For the lock of a drone's folding arm, 320 pins a year are needed: one as the pivot of a forked lever, one as the axle of its roller. The fork is 38 mm wide with 10 mm holes through two 7.8 mm cheeks, and a part 22 mm wide turns on the pin between them. In full climb the pin carries 6.2 kN across its axis, from the middle part into both cheeks. A flat inductive sensor with 5 mm of range faces one end, 6 mm from the fork's side, and must see the axle when the lock is shut. Rain reaches everything, and the pin must come out for service.

With the load in the middle and a support in each cheek, bending governs: 3.1 kN × 9.6 mm = 30 N m. On a 9.92 mm pin that is about 310 MPa, while double shear is only 40 MPa. Quenched and tempered 42CrMo4 carries this with a good margin, and nickel plating keeps rust off.

The 0.08 mm taken off the hole's 10 mm leaves room for the plating and a free fit.

One end has a head 15 mm across and 2.5 mm thick. It stops the pin in the fork and is also the sensor's target: it closes the 6 mm gap to 3.5 mm, inside the range.

At the other end a groove 1.1 mm wide and 8 mm in diameter takes a standard clip 0.2 mm outside the fork. The groove lies beyond the loaded length, so it does not weaken the pin where it bends. Bar turning makes all of this.

The model, in build123d:

```python
"""Lock pin."""

from math import radians, sin, tan
from build123d import *

RUN_FIT = 0.08
LOCK_PIN_D, LOCK_HEAD_D, LOCK_HEAD_T, LOCK_PIN_OUT = 10, 15, 2.5, 3.5
CLIP_GROOVE_D, CLIP_GROOVE_W = 8, 1.1  # groove for a DIN 6799 clip
LEVER_W = 38


def outline(corners):
    """A face through corners (x, y) or (x, y, radius)."""
    spots, ends = [Vector(*c[:2]) for c in corners], []
    for k, (corner, spot) in enumerate(zip(corners, spots)):
        back, on = (spots[k - 1] - spot).normalized(), (spots[(k + 1) % len(spots)] - spot).normalized()
        r, half = corner[2] if len(corner) > 2 else 0, radians(back.get_angle(on)) / 2
        ends.append((spot + back * (r / tan(half)), spot + (back + on).normalized() * (r / sin(half) - r), spot + on * (r / tan(half))) if r else (spot,))
    edges = []
    for here, ahead in zip(ends, ends[1:] + ends[:1]):
        edges += [Edge.make_three_point_arc(*here)] if len(here) == 3 else []
        edges += [Edge.make_line(here[-1], ahead[0])] if (here[-1] - ahead[0]).length > 1e-6 else []
    face = Face(Wire(edges))
    return face if face.normal_at().Z > 0 else -face


def profile(corners):
    """A half section (radius, z) to revolve about z."""
    return Plane.XZ * outline(corners)


CLIP_Z = LEVER_W + 0.2

r, end = (LOCK_PIN_D - RUN_FIT) / 2, LEVER_W + LOCK_PIN_OUT
groove = [(r, CLIP_Z + CLIP_GROOVE_W), (CLIP_GROOVE_D / 2, CLIP_Z + CLIP_GROOVE_W), (CLIP_GROOVE_D / 2, CLIP_Z), (r, CLIP_Z)]
with BuildPart() as part:
    revolve(profile([(0, end), (r - 0.5, end), (r, end - 0.5), *groove, (r, 0), (LOCK_HEAD_D / 2, 0), (LOCK_HEAD_D / 2, -LOCK_HEAD_T), (0, -LOCK_HEAD_T)]), Axis.Z)

result = part.part
```
